- Ties together the two legs on one side of a drone's landing gear, so that they keep their spacing when a skid digs in.
- The legs are parallel aluminium tubes, 18 mm across, with centres 122 mm apart. The brace sits square to them, 110 mm up from the skid.
- The legs have no holes there and should stay undrilled. The brace is slid on from the end of the tubes and must then stay in place.
- Allow 100 N pushing the legs apart or together.
- It works close to the ground in mud, stubble and spray, and is rinsed daily. The workshop replaces it with hand tools.
- Weight counts. Two per drone, 2,000 a year.

The legs may not be drilled, so the brace has to grip them. At each end a ring, 23 mm across and 10 mm high with an 18.2 mm bore, slides over the tube. A 2 mm slit opens each ring toward the middle, and one M3 bolt across it, 16 mm from the leg's centre, pulls it tight.

Between the clamps, two rails of 3 x 6 mm and two thin rungs form a ladder 14 mm wide. Pulled from leg to leg, 100 N over 36 mm2 gives under 3 MPa, so a solid bar would only add weight. Setting the rails apart stiffens the brace sideways. The slits end in the ladder's outer windows, which lets the clamps close freely.

PA6-GF30 resists the spray. The brace is moulded flat in a plain two-part mould, since rings, windows and slits all open the same way. Only the two bolt holes run across, and these are drilled.

The model, in build123d:

```python
"""Lower brace."""

from build123d import *

DRAFT = 1
LEG_Y = 61
FITTING_D, FITTING_BORE = 23, 18.2
LADDER_W, LADDER_T, RAIL_W, RUNGS, CLAMP_Y = 14, 6, 3, 13, 45
CUT = Mode.SUBTRACT


def turned(points, axis=Axis.Z, rounds=()):
    """A solid of revolution from (radius, place along the axis); rounds: (corner, radius)."""
    laid = (lambda p: p) if axis == Axis.Z else (lambda p: p[::-1])
    with BuildPart() as part:
        with BuildSketch(Plane.XZ) as profile:
            with BuildLine():
                Polyline(*map(laid, points), close=True)
            make_face()
            for corner, radius in rounds:
                fillet(profile.vertices().sort_by_distance(laid(corner))[0], radius)
        revolve(axis=axis)
    return part.part


def ladder():
    """Two rails with two rungs, between the legs."""
    with BuildPart() as part:
        with BuildSketch():
            Rectangle(LADDER_W, 2 * LEG_Y)
        extrude(amount=LADDER_T / 2, both=True)
        with BuildSketch():
            for y0, y1 in ((-CLAMP_Y + 5, -RUNGS - 1), (1 - RUNGS, RUNGS - 1), (RUNGS + 1, CLAMP_Y - 5)):
                with Locations((0, (y0 + y1) / 2)):
                    RectangleRounded(LADDER_W - 2 * RAIL_W, y1 - y0, 2)
        extrude(amount=LADDER_T, both=True, mode=CUT)
    return part.part


def ring(high):
    r = FITTING_D / 2
    return turned([(0, -high / 2), (r - 0.2, -high / 2), (r, 0), (r - 0.2, high / 2), (0, high / 2)])


def lower_brace_moulding():
    with BuildPart() as brace:
        add(ladder())
        with GridLocations(0, 2 * LEG_Y, 1, 2):
            add(ring(10))
        with BuildSketch():
            with GridLocations(0, 2 * CLAMP_Y + 3, 1, 2):
                Rectangle(LADDER_W + 0.4, 11)
        extrude(amount=5, both=True, taper=DRAFT)
        with BuildSketch():
            with GridLocations(0, 2 * LEG_Y, 1, 2):
                Circle(FITTING_BORE / 2)
            with GridLocations(0, 2 * CLAMP_Y + 4, 1, 2):
                Rectangle(2, 20)
        extrude(amount=10, both=True, mode=CUT)
    return brace.part


with BuildPart() as brace:
    add(lower_brace_moulding())
    with GridLocations(0, 2 * CLAMP_Y, 1, 2):
        Cylinder(1.6, 30, rotation=(0, 90, 0), mode=CUT)

result = brace.part
```
